To lock the arm's swing, a caliper that turns with the arm grips a fixed disc under the carriage's hub. You have the disc.

Heights are below the hub's underside, radii from the swing axis. Six shoulder screws, 10 in diameter, hang from the hub on a 130 circle; their heads are 10 below. A shaft neck of 100 diameter turns through the middle. The pads are 28 in diameter at radius 232. The fixed pad's face is at 2, the moving pad's at 12 when released. The caliper's throat is clear out to radius 256.

The moving pad pushes up with 1130 N, friction is 0.4, and the brake must give about 210 N m. Released, neither pad may drag. Keep it light, because it hangs from the rails. 60 a year.

A disc that floats needs only one moving pad: the pad lifts it against the fixed one, and it settles between them.

At 6 thick it rests on the screw heads with its top at 4, so both pads have 2 mm of air. The 10 mm shoulders leave it 4 mm to rise. Holes of 10.5 let it slide on them. Shared by all six screws, the torque puts 210 / (6 x 0.065) = 540 N on each. But the pads grip at one side only, and also drag the disc sideways with 2 x 0.4 x 1130 = 904 N, and the holes have play. If just two opposite screws bear, the worse takes 210 / 0.13 + 904 / 2 = 2070 N, 34 MPa on the hole's wall, which is still little for S355.

The outside is 510: the pads' track ends at radius 246, and the rim at 255 stays in the throat. The bore of 104 clears the neck by 2.

Six windows of 100 on a 285 circle take out 2.2 kg and stop 25 short of the track.

It is laser cut from S355 and zinc plated, with the track left bare so that the pads grip steel.

CAD program (CadQuery, mm):

```python
"""Slew disc; z runs up from its underside, which rests on the screw heads 10 below the hub."""

import cadquery as cq

HUB_PCD = 130
DISC_D, DISC_T, DISC_BORE, DISC_WINDOW, DISC_WINDOW_PCD = 510, 6, 104, 100, 285
DISC_HOLE = 10.5

windows = (
    cq.Workplane("XY")
    .polarArray(DISC_WINDOW_PCD / 2, 0, 360, 6)
    .circle(DISC_WINDOW / 2)
    .extrude(DISC_T)
)
holes = (
    cq.Workplane("XY")
    .polarArray(HUB_PCD / 2, 30, 360, 6)
    .circle(DISC_HOLE / 2)
    .extrude(DISC_T)
)

disc = (
    cq.Workplane("XY")
    .circle(DISC_D / 2)
    .circle(DISC_BORE / 2)
    .extrude(DISC_T)
    .cut(windows)
    .cut(holes)
)

result = disc
```
